A small rotary table has a belt drive in the right end of its housing, and this part closes that end. The end face is 78 mm wide and 30 high with 1.5 mm corner radii. From its lower front corner, M2 threads lie at 2.3 across and 2.3 up, and at 75.7 across and 27.7 up. Two 3.5 mm leads come out 72.7 across, at heights of 13 and 17, through a bought split grommet made for a 9 × 5 mm slot in a 1.5 mm panel. The leads arrive with plugs fitted, one of them 10 mm wide, and must be replaceable. Shafts inside end 1 mm short of the face. A clamp inside takes any pull on the leads, so the part sees only handling, indoors. 1,000 a year.

Since the shafts stop short of the end face, the cover can be a flat sheet. I cut it by laser from 1.5 mm 5052-H32, the thickness the grommet is made for, then tumble and anodise it. The outline matches the housing's, so no edge stands out.

The 10 mm plug is wider than the grommet's slot is long. The 9 × 5 slot therefore opens to the rear edge through a way 3.8 mm wide: a 3.5 mm lead passes sideways, while the neck of the grommet, 9 mm long on that side, stays behind it. The corners at the mouth have a radius of 0.5 to spare the jackets.

Two 2.4 mm holes on a diagonal take the M2 screws. With nothing but handling to resist, two are enough, and they keep clear of the slot.

The part in build123d (millimetres):

```python
"""Right cover. Its inner face lies on z = 0; the end face's lower front corner is at x = -28, y = 0."""

from build123d import *

CLEARANCE = {2: 2.4, 2.5: 2.9, 3: 3.4}
BODY_FRONT, BODY_REAR = -28, 50
BODY_H, BODY_R = 30, 1.5
AXIS_Z = BODY_H / 2  # mid-height, where the slot is centred
COVER_T = 1.52
COVER_THREAD = 2
COVER_INSET = 2.3
COVER_SCREWS = ((BODY_FRONT + COVER_INSET, COVER_INSET), (BODY_REAR - COVER_INSET, BODY_H - COVER_INSET))
CABLE_PITCH = 4
CABLE_Y = 44.7
GROMMET_NECK = 5
GROMMET_WAY_W, GROMMET_WAY_R = 3.8, 0.5  # the leads enter the cover's slot from its rear edge


def cover_blank():
    """Seen from outside: x runs to the rear, y up."""
    with BuildSketch() as blank:
        with Locations(((BODY_FRONT + BODY_REAR) / 2, AXIS_Z)):
            RectangleRounded(BODY_REAR - BODY_FRONT, BODY_H, BODY_R)
        with Locations(*COVER_SCREWS):
            Circle(CLEARANCE[COVER_THREAD] / 2, mode=Mode.SUBTRACT)
    return blank.sketch


with BuildPart() as cover:
    extrude(cover_blank(), amount=COVER_T)
    with BuildSketch():
        with Locations((CABLE_Y, AXIS_Z)):
            SlotCenterToCenter(CABLE_PITCH, GROMMET_NECK, rotation=90)
            Rectangle(BODY_REAR - CABLE_Y, GROMMET_WAY_W, align=(Align.MIN, Align.CENTER))
    extrude(amount=COVER_T, mode=Mode.SUBTRACT)
    fillet(cover.edges().filter_by(Axis.Z).group_by(Axis.X)[-1].sort_by_distance((BODY_REAR, AXIS_Z, 0))[:2], GROMMET_WAY_R)

result = cover.part
```
